This connector wall of a satellite's electronics box goes on from behind. Each of nine cards stands left of its sockets.

Datum: middle of its lower edge, x right seen from inside, z up. It stands between floor and lid, 119 mm apart, and covers the box's 224 mm width. M3 threads in the side walls lie at x ±108, z 20, 59.5 and 99.

Upright 25-way D sockets (jack posts 47 mm apart) stand at z 84.6 and x −87.15, 0.85, 16.85, 32.85, 48.85, 64.85, 80.85 and 96.85. A nine-way one (25 mm apart) stands at x −87.15, z 38.6, and an SMA socket, 6.35 mm in diameter, at x −45.15, z 84.6. Their flanges bear on the wall's inner face. Jack posts 4.5 mm long screw in from outside, and mated flanges must stand 6.5 mm apart. Plugs weigh 32 g; launch gives 15 g. One a year.

The connectors settle the thickness: 6.5 mm between mated flanges, less 4.5 mm of jack post, leaves 2 mm of wall. That is thin enough to cut from flat 6061-T6 by laser, which places every opening in one setting.

Each D opening is 11.4 mm wide, so the plug's shell can enter the wall, and a slot through it clears both jack posts. At 16 mm pitch, strips of 4.6 mm remain between neighbouring sockets. They carry little: a 32 g plug at 15 g pulls with 5 N.

The D shapes have their wide side away from the card, as angled sockets have. The SMA hole is 6.6 mm, 0.25 mm over its thread.

Six 3.4 mm holes take the M3 screws into the side walls. The nearest D opening stays over 3 mm from them.

CAD program (build123d, mm):

```python
"""Box rear. Drawn lying, as seen from inside: the brief's z runs along y here, and the outer face is at z = 0. The wide side of each D faces away from its card, as on a right-angle socket."""

from build123d import *

CLEAR = {2.5: 2.9, 3: 3.4, 4: 4.5, 6: 6.6}
D9, D25 = (31, 25, 17), (53, 47, 39)
D_WIDE = 12.5
D_WALL = 2
D_OPENING = (4.8, 11.4, 3.4)
SMA_D = 6.35
BOX_W = 224
BOX_H = 130
FLOOR_T = 8
SIDE_T = 8
REAR_T = D_WALL
LID_T = 3
WALL_H = BOX_H - FLOOR_T - LID_T
SIDE_X = (BOX_W - SIDE_T) / 2
SIDE_SCREW_Z = [20, WALL_H / 2, WALL_H - 20]
PCB_T = 1.6
CARD_PITCH = 16
FRONT_CARDS = [-7 + CARD_PITCH * k for k in range(7)]
CARDS = {"Power card": [-95], "Radio card": [-53], "Computer card": FRONT_CARDS[:1], "Acquisition card": FRONT_CARDS[1:4:2],
         "Distribution card": FRONT_CARDS[2:5:2], "Wheel card": FRONT_CARDS[5:6], "Torquer card": FRONT_CARDS[6:]}
CARD_X = [x for row in CARDS.values() for x in row]
UPPER_SOCKET_V, LOWER_SOCKET_V = 66, 20
SOCKET_AXIS = PCB_T + D_WIDE / 2
BUS_SOCKET_H = 8.5
MOTHER_SPACER = 7
MOTHER_Z = FLOOR_T + MOTHER_SPACER
HEADER_DROP = 1.3
HEADER_GAP = 0.2
CARD_Z = MOTHER_Z + PCB_T + BUS_SOCKET_H + HEADER_GAP + HEADER_DROP


def holes(d, points):
    """Round holes in the sketch that is being drawn."""
    with Locations(*points):
        Circle(d / 2, mode=Mode.SUBTRACT)


def d_cutout(size):
    """A wall's opening for a D connector and its jack posts."""
    with BuildSketch() as opening:
        Trapezoid(size[2] + D_OPENING[0], D_OPENING[1], 80)
        fillet(opening.vertices(), D_OPENING[2])
        SlotCenterToCenter(size[1], 3.1)
    return opening.sketch


D9_CUTOUT, D25_CUTOUT = d_cutout(D9), d_cutout(D25)
END_FIXINGS = [(x, z) for x in (-SIDE_X, SIDE_X) for z in SIDE_SCREW_Z]
UPPER_SOCKET_Z, LOWER_SOCKET_Z = (CARD_Z - FLOOR_T + v for v in (UPPER_SOCKET_V, LOWER_SOCKET_V))
D25_CARDS = [x for x in CARD_X if x not in CARDS["Radio card"]]

with BuildPart() as rear:
    with BuildSketch():
        Rectangle(BOX_W, WALL_H, align=(Align.CENTER, Align.MIN))
        holes(CLEAR[3], END_FIXINGS)
        with Locations(*[Pos(x + SOCKET_AXIS, UPPER_SOCKET_Z) * Rot(0, 0, 90) for x in D25_CARDS]):
            add(D25_CUTOUT, mode=Mode.SUBTRACT)
        with Locations(Pos(CARDS["Power card"][0] + SOCKET_AXIS, LOWER_SOCKET_Z) * Rot(0, 0, 90)):
            add(D9_CUTOUT, mode=Mode.SUBTRACT)
        holes(SMA_D + 0.25, [(CARDS["Radio card"][0] + SOCKET_AXIS, UPPER_SOCKET_Z)])
    extrude(amount=REAR_T)

result = rear.part
```
